A robot's two fingers each need a soft facing to hold a thin book by its covers without marking them. Each is pressed on with only 1.1 N, and the pair must carry 50 g and resist 8 N·mm of twist. The book's cover should lie 3 mm from the finger's face. That face is flat and 40 mm long: 8 mm wide at the rear, widening on one edge only, from 5 mm to 20 mm along it, to 12 mm for the front half. The second finger is a mirror image of the first. The pads wear and must be replaceable; ten a year, plus spares.

With so little force, the pad must be soft enough to lie flat on the cover and must grip by friction. I use soft closed-cell chloroprene sponge rubber, 3 mm thick, laser-cut from sheet by a shop equipped for its corrosive fumes.

The pad is glued on. Its outline follows the finger's face with a 0.5 mm margin, so that no edge overhangs and peels. That makes it 39 mm long, 7 mm wide at the rear and 11 mm over the front half, with 1 mm corner radii. Using the face's full length carries the grip far out from its middle, which resists twist.

With an assumed friction of 0.7, two pads hold 2 × 0.7 × 1.1 = 1.5 N, three times the book's weight. Against twist this friction acts at a mean radius of about 10 mm and holds 1.5 × 10 = 15 N·mm, nearly twice the 8 N·mm asked. Weight and twist come together, which leaves a margin of about 1.6. The real friction on book covers has to be tested.

The pad is flat and the same on both faces, so turning it over suits the mirrored finger. One cut shape serves both.

The part in build123d (millimetres):

```python
"""Grip pad. It follows the finger's face from rear to front, and is turned over for the other finger.

Y runs forward from the middle of the face's length. X runs across the face, from the rear part's edge on the side that widens toward the straight edge (gear_side).
"""

from build123d import *

FRAME_T = 8
FINGER_L = 62
FINGER_TIP_W = 12
FINGER_FLARE = (27, 42)
PAD_T = 3
PAD_L = 40
PAD_MARGIN = 0.5
PAD_Y = FINGER_L - PAD_L / 2

end, gear_side, wide = PAD_L / 2 - PAD_MARGIN, FRAME_T - PAD_MARGIN, FRAME_T - FINGER_TIP_W + PAD_MARGIN
with BuildPart() as pad:
    with BuildSketch() as outline:
        Polygon((gear_side, -end), (gear_side, end), (wide, end), (wide, FINGER_FLARE[1] - PAD_Y), (PAD_MARGIN, FINGER_FLARE[0] - PAD_Y), (PAD_MARGIN, -end), align=None)
        fillet(outline.vertices(), 1)
    extrude(amount=PAD_T)

result = pad.part
```
